- Half of a robot finger's hinge. A separate pin serves the other side, and the space between them is left open for hoses and wires.
- Held in the outer side link: 2 mm thick, tapped M3 × 0.35 right through, 7.5 mm wide.
- Turns in a bronze bush of 2 mm bore and 2.4 mm length, which starts 0.075 mm inside the outer link.
- May reach up to 2 mm beyond the bush.
- Carries 44 N across the bush, swinging up to 105°, greased.
- Must come out from outside with a hand tool, because a technician opens the hinge on site.
- Dry indoor air; 300 a year.

A single through-pin would be stiffer, but the middle has to stay open, so this one is a short cantilever. The load acts about 1.3 mm from the link's inner face: 44 N × 1.3 mm on a 1.97 mm journal gives about 75 MPa. Stainless 420 carries that easily.

The pin is 6 mm long under its head. The first 2 mm fill the tapped link, where a 0.9 mm relief lets the head seat and leaves a little over two full turns of fine thread. The other 4 mm are journal, so the bush is covered from end to end and the pin stands out 1.5 mm past it. Only smooth steel enters the bronze.

The head is low, 4.5 × 0.8 mm, with a 1.5 mm hexagon socket 1.2 mm deep. The socket reaches into the relief and leaves under 0.4 mm of wall at its corners, so tighten the pin gently and rely on threadlocker. It is turned from bar, and the socket is broached.

The model, in CadQuery:

```python
"""Hinge pin."""

import math
import cadquery as cq

LINK_T = 2
PIN_D, PIN_L, PIN_THREAD, PIN_HEAD, PIN_KEY = 2, 6, 3, (4.5, 0.8), (1.5, 1.2)   # head: across and high; key: across flats and deep
FINE = {3: (0.35, 2.5, 0.9), 4: (0.5, 3.3, 0.9)}      # fine threads: pitch, and the relief's diameter and width
RUN = 0.03                                 # a pin's play in its greased bush
GLUE = 0.05
LEAD_IN = 0.3


def turned(*profile):
    """A piece turned about z through corners (diameter, z)."""
    return (
        cq.Workplane("XZ")
        .polyline([(d / 2, z) for d, z in profile])
        .close()
        .revolve(360, (0, 0, 0), (0, 1, 0))
    )


def threaded_shank(thread, length):
    """Corners of a fine thread and its relief, from the free end to the shoulder at z = 0."""
    _, relief, width = FINE[thread]
    return [(relief, -length), (thread, (thread - relief) / 2 - length), (thread, -width), (relief, -width), (relief, 0)]


def pin_profile(journal, length, thread, wall, head):
    """Screwed through a wall until its head bears; only the journal enters the bush."""
    (across, high), d = head, journal - RUN
    shank = threaded_shank(thread, wall)
    return [(0, -length), (d - 0.4, -length), (d, LEAD_IN - length), (d, shank[0][1]), *shank, (across, 0), (across, high - 0.2), (across - 0.4, high), (0, high)]


HINGE_PIN_PROFILE = pin_profile(PIN_D, PIN_L, PIN_THREAD, LINK_T, PIN_HEAD)


def socket_screw(profile, key, depth, pilot=False):
    """pilot: the hole that is drilled for the broach."""
    top = profile[-1][1]
    socket = (
        cq.Workplane("XY", origin=(0, 0, top))
        .polygon(6, key / math.cos(math.radians(30)))
        .extrude(-depth)
    )
    screw = turned(*profile).cut(socket)
    if pilot:
        d, floor = key - GLUE, top - depth
        end = floor - LEAD_IN
        tip = end - d / 2 / math.tan(math.radians(140 / 2))
        screw = screw.cut(turned((0, floor), (d, floor), (d, end), (0, tip)))
    return screw


result = socket_screw(HINGE_PIN_PROFILE, *PIN_KEY, pilot=True)
```
